Inside a chemical valve, this piece holds down the rim of a flexible diaphragm, supports the return spring and limits over-closing. Take the body's shoulder as zero: it reaches from 23.5 to 26 mm diameter, with the recess below and the body's top at +2 mm, where the bonnet clamps down. The diaphragm's rim lies at -2.8 mm and carries a 19.5 x 1.5 mm O-ring to be squeezed by 0.4 mm; a collar of 18 to 19.5 mm diameter on it stands at -1.6 mm and needs a 0.1 mm nip. Its 18 mm arch reaches +3 mm and rolls upward with a 1.1 mm stroke. A 6.9 mm plunger slides through the centre. The spring, 10.6 mm outside, stands at +5.5 mm with up to 53 N. The plunger's 16.5 mm shoulder must be caught at +17 mm, with up to 760 N. The bonnet's bore narrows from 23.8 mm at +2 to 18.1 at +5 and 17.7 at +17.5. This dry side must breathe; it warms towards 80 °C. Yearly need: 10,000.

It stays dry and has one simple pull direction, so moulded PP is enough and keeps it cheap.

A 25.7 mm flange, 2 mm thick, fills the step between shoulder and bonnet, so the shoulder and not the soft rim sets the height. The skirt ends at -1.7 mm. That gives the O-ring 1.1 mm of height and nips the collar by 0.1 mm.

Above, an 18 mm spigot centres the bonnet and ends at +17 mm as the stop. Its 11.2 mm pocket holds the spring, and a 7.0 mm hole in the 1.7 mm floor guides the plunger. Under the floor a rounded vault leaves the arch 0.8 mm to roll. A notch beside the guide lets air and any leak pass.

The weak place is between vault and spigot, where the throat is about 1.6 mm. There 760 N gives roughly 9 MPa, which must be tested hot.

CAD program (FreeCAD, mm):

```python
"""Holding ring, upright as in the valve. The body's shoulder, zero in the brief, lies at Z = 28 here."""

import math

import FreeCAD as App
import Part
from FreeCAD import Vector

PLAY = 0.3
CLOSE = 0.1
BODY_TOP = 30
SHOULDER_D = 26
SHOULDER_Z = 28
RECESS_D = 23.5
CHAMBER_D = 17
VENT_D = 1.5
LEAD = 0.75
SET_TURNS = 2
FOLLOW_UP = 0.5  # as the valve's seat wears, the plunger can sink this far past first closing before this ring stops it
WEB_TOP = 31
ROLL_R = 1.7
ROOT_T = 0.5
RIM_TOP = 25.2
CORD_D = 1.5
CORD_SQUEEZE = 0.4
SPIGOT_D = 18
POCKET_D = 11.2
NOSE_D = 6.9
SPRING_Z = 33.5
SPRING_TOP = 47
DROP = LEAD * SET_TURNS
STOP_Z = SPRING_TOP - DROP - FOLLOW_UP
RIM_D = RECESS_D - CLOSE
ROLL_D = CHAMBER_D + 2 * ROOT_T
RING_FOOT, RING_ROOF = RIM_TOP + CORD_D - CORD_SQUEEZE, WEB_TOP + 0.8
SPIGOT_Z = BODY_TOP + (RECESS_D - SPIGOT_D) / 2


def section(*points):
    """Half section of a round piece, from (diameter, height) or (diameter, height, corner radius)."""
    corners = [Vector(d / 2, 0, z) for d, z, *_ in points]
    bends = []  # each corner as one point, or as the three points of its arc
    for i, corner in enumerate(corners):
        if len(points[i]) < 3:
            bends.append([corner])
            continue
        radius = points[i][2]
        back = (corners[i - 1] - corner).normalize()
        ahead = (corners[(i + 1) % len(corners)] - corner).normalize()
        half = back.getAngle(ahead) / 2
        reach = radius / math.tan(half)
        middle = corner + (back + ahead).normalize() * (radius / math.sin(half) - radius)
        bends.append([corner + back * reach, middle, corner + ahead * reach])
    edges = []
    for i, bend in enumerate(bends):
        edges.append(Part.LineSegment(bends[i - 1][-1], bend[0]).toShape())
        if len(bend) == 3:
            edges.append(Part.Arc(*bend).toShape())
    return Part.Face(Part.Wire(edges))


flange, guide = SHOULDER_D - PLAY, NOSE_D + CLOSE
# Skirt, and flange on the body's shoulder; spigot with the spring's pocket, guide for the plunger, vault behind the arch
profile = section((ROLL_D + CLOSE + 0.05, RING_FOOT, 0.15), (RIM_D - 0.05, RING_FOOT), (RIM_D, SHOULDER_Z), (flange - 0.1, SHOULDER_Z),
                  (flange, BODY_TOP), (RECESS_D, BODY_TOP), (SPIGOT_D, SPIGOT_Z), (SPIGOT_D - 0.4, STOP_Z),
                  (POCKET_D + 0.3, STOP_Z), (POCKET_D, SPRING_Z, 0.3), (guide + 0.1, SPRING_Z), (guide, RING_ROOF),
                  (ROLL_D + 0.05, RING_ROOF, ROLL_R + ROOT_T))
ring = profile.revolve(Vector(0, 0, 0), Vector(0, 0, 1), 360)

# vent notch
notch_h = SPRING_Z - RING_ROOF
notch = Part.makeCone(VENT_D / 2, VENT_D / 2 + notch_h * math.tan(math.radians(1)), notch_h, Vector(0, guide / 2, RING_ROOF))
ring = ring.cut(notch)

result = ring
Part.show(result)
```
